Design the outline and drilling of the small board that joins a motor's four coil ends to its plug. The tracks are laid out separately; they carry 1.33 A.

x runs from the motor axis toward the plug. The board hangs on two 1.4 mm pegs at x = 19.2, y = ±5. There is 1.2 mm between the pegs' shoulders and the cap's ledge below. The ledge is cut away 1 mm deep and 12.8 mm wide, out to x = 24.4, for the solder tails and the pegs' heads. The header is 16 mm wide with its mouth at x = 28.2. Its six tails, 0.5 mm square at 2 mm pitch, stand at x = 21.9. The coil wire is 0.335 mm and comes down between x = 15 and 18.

The cap round it has a hub of 13 mm radius on the axis, two walls at 45° standing 19.03 mm from the axis, and an opening 16.6 mm wide toward the plug. The plug is pushed and pulled by hand, and the pegs should not take all of that. 20,000 a year, indoors.

The pegs are thin, so the outline must take its share of the plug's push and pull. As drawn it misses this: the peg holes give only 0.05 mm of play each way, so the pegs take the load first, and all of it, until they have bent by 0.15 to 0.2 mm. The holes must become slots, 1.5 mm wide and 2.2 mm long in x. Their 0.4 mm of play that way lets the outline meet the cap first, and the pegs' heads still hold on both sides of the slot. The staking fixture must then set the board in x. The board is 1 mm FR4, routed and drilled, which leaves 0.2 mm over the ledge.

It is 16 mm wide from the header's mouth inward, to pass the opening. Behind the opening it widens to ears 20.6 mm across, with edges at 45° standing 18.85 mm from the axis. When the plug is pulled, these edges meet the slanted walls after about 0.25 mm. When it is pushed, the inner edge at x = 13.2 meets the hub after 0.2 mm. Corners are rounded to 0.5 mm for the router.

Peg holes are 1.5 mm. The tails measure 0.71 mm over their corners, so their holes are 0.75 mm. Four 0.6 mm holes at x = 16.6, 2.2 mm apart, take the coil ends with room to thread the wire.

The part in CadQuery (millimetres):

```python
"""Board. It hangs on the pegs; the rear cap's ledge, hub and slanted walls stop it after a quarter of a millimetre."""

from math import sqrt
import cadquery as cq

PEG_HOLE = 1.5
PEG_X = 19.2
PEG_PITCH = 10
BOARD_END = 28.2
BOARD_W = 16
BOARD_T = 1
BOARD_R = 0.5
BOARD_X, EAR_W, EAR_APOTHEM = 13.2, 20.6, 18.85
WAYS = 6
WAY_PITCH = 2
WAY_X = 21.9
WAY_HOLE = 0.75
PAD_X, PAD_PITCH, PAD_HOLE = 16.6, 2.2, 0.6  # for the coil ends
PEGS = [(PEG_X, -PEG_PITCH / 2), (PEG_X, PEG_PITCH / 2)]
WAY_PLACES = [(WAY_X, (i - (WAYS - 1) / 2) * WAY_PITCH) for i in range(WAYS)]
PAD_PLACES = [(PAD_X, (i - 1.5) * PAD_PITCH) for i in range(4)]

slant = EAR_APOTHEM * sqrt(2)
half = [(BOARD_END, BOARD_W / 2), (slant - BOARD_W / 2, BOARD_W / 2), (slant - EAR_W / 2, EAR_W / 2), (BOARD_X, EAR_W / 2)]

result = (
    cq.Workplane("XY")
    .polyline(half + [(x, -y) for x, y in reversed(half)])
    .close()
    .extrude(BOARD_T)
    .edges("|Z")
    .fillet(BOARD_R)
    .faces(">Z")
    .workplane(origin=(0, 0, 0))
    .pushPoints(PEGS)
    .hole(PEG_HOLE)
    .pushPoints(WAY_PLACES)
    .hole(WAY_HOLE)
    .pushPoints(PAD_PLACES)
    .hole(PAD_HOLE)
)
```
